Signals from a fatigue actuator meet in a box on the test bed and leave in one cable. This part is the body; a flat lid closes it.

- Circuit board: 44 × 84 mm, M3 screws on 36 × 76 mm, on 4 mm spacers. One of the screws bonds all cable screens to the box.
- Front: two flange sockets, 30 mm square, shell 18.6 mm, M3 on a 23 mm square, reaching 10 mm inwards.
- One end: a gland M25 × 1.5 with 7 mm of thread, for a 17 mm cable.
- Other end: an entry plate 34 mm square, M3 on a 25 mm square, for a 5 mm lead.
- The tilted motor leaves 60 mm above the bed, lid and screws included.
- Weak load cell signals need screening. Cables get pulled and the box gets knocked.
- 30 a year.

Screening and rough handling call for a metal box. At 30 a year I mill it from solid 6061: a casting would need a pattern, and folded sheet would be too thin for the threads.

It measures 68 × 125 × 52 mm, which leaves 8 mm of the height for lid and screws. Walls are 4 mm and the floor 5 mm, enough for M3 threads. The gland's end is 10 mm thick, so all 7 mm of its thread is held when someone pulls the trunk cable.

The pocket's corners have a 16 mm radius. A stout cutter can then clear it, and the two corners at the thin end keep enough metal for the lid's M3 threads; the thick end has it anyway. The sockets sit side by side, 40 mm apart and 31 mm up, above the board. The lead's entry is a 20 mm hole under its plate, so a lead can be threaded in with its ends made up. The box is anodised. That layer insulates: anodised all over, the box has no sure contact with the cable screens or the lid, and may not screen. So the eight M3 threads of board and lid are plugged during anodising and stay bare, and the screws in them make the contact. The lid must be bare under its screw heads too: I ask its designer for a bare ring 7 mm across at each of its four holes, for heads of 5.7 mm.

CAD program (FreeCAD, mm):

```python
"""Junction box."""

import FreeCAD as App
import Part
from FreeCAD import Vector

FRONT, NEAR, FAR, DOWN, UP = Vector(-1, 0, 0), Vector(0, -1, 0), Vector(0, 1, 0), Vector(0, 0, -1), Vector(0, 0, 1)
BOTH = (-1, 1)
M3, M3_PITCH = 3, 0.5
SOCKET_PITCH = 23
SOCKET_BORE = 19
BOX_W = 68
BOX_L = 125
BOX_H = 52
BOX_WALL, GLAND_WALL, BOX_FLOOR, BOX_INNER_R, BOX_R = 4, 10, 5, 16, 2
BOX_SOCKET_YS, BOX_SOCKET_Z, GLAND_THREAD = (26, -14), 31, 25
ENTRY_X = 6
ENTRY_Z = 25
ENTRY_PITCH = 25
ENTRY_BORE = 20
BOARD_PITCH = (36, 76)


def holes(size, out, points, depth):
    """A row of like holes that open toward `out`."""
    return [Part.makeCylinder(size / 2, depth, Vector(*p), out * -1) for p in points]


def rounded_box(x0, x1, y0, y1, z, height, radius):
    """A box with its upright edges rounded."""
    block = Part.makeBox(x1 - x0, y1 - y0, height, Vector(x0, y0, z))
    return block.makeFillet(radius, [e for e in block.Edges if e.BoundBox.ZLength > height / 2])


def grid(width, height):
    return [(a * width / 2, b * height / 2) for a in BOTH for b in BOTH]


LID_SCREWS = [(x, y, BOX_H) for x, y in grid(BOX_W - 11, BOX_L - 11)]
ENTRY_SCREWS = grid(ENTRY_PITCH, ENTRY_PITCH)
BOX_HOLES = {  # plug the lid's and the board's threads for anodising: their screws bond the lid and the cable screens to the box
    "gland": holes(GLAND_THREAD, FAR, [(0, BOX_L / 2, BOX_SOCKET_Z)], GLAND_WALL),
    "lid screws": holes(M3, UP, LID_SCREWS, 8),
    "lid screw drills": holes(M3 - M3_PITCH, UP, LID_SCREWS, 8 + 3 * M3_PITCH),
    "board screws": holes(M3, DOWN, [(x, y, 0) for x, y in grid(*BOARD_PITCH)], BOX_FLOOR),
    "sockets": holes(SOCKET_BORE, FRONT, [(-BOX_W / 2, y, BOX_SOCKET_Z) for y in BOX_SOCKET_YS], BOX_WALL),
    "socket screws": holes(M3, FRONT, [(-BOX_W / 2, y + u, BOX_SOCKET_Z + v) for y in BOX_SOCKET_YS for u, v in grid(SOCKET_PITCH, SOCKET_PITCH)], BOX_WALL + 1),
    "entry": holes(ENTRY_BORE, NEAR, [(ENTRY_X, -BOX_L / 2, ENTRY_Z)], BOX_WALL + 1),
    "entry screws": holes(M3, NEAR, [(ENTRY_X + u, -BOX_L / 2, ENTRY_Z + v) for u, v in ENTRY_SCREWS], BOX_WALL + 2)}

box = rounded_box(-BOX_W / 2, BOX_W / 2, -BOX_L / 2, BOX_L / 2, 0, BOX_H, BOX_R)
box = box.cut(rounded_box(BOX_WALL - BOX_W / 2, BOX_W / 2 - BOX_WALL, BOX_WALL - BOX_L / 2, BOX_L / 2 - GLAND_WALL,
                          BOX_FLOOR, BOX_H, BOX_INNER_R))
for row in BOX_HOLES.values():
    box = box.cut(row)

result = box.removeSplitter()
Part.show(result)
```
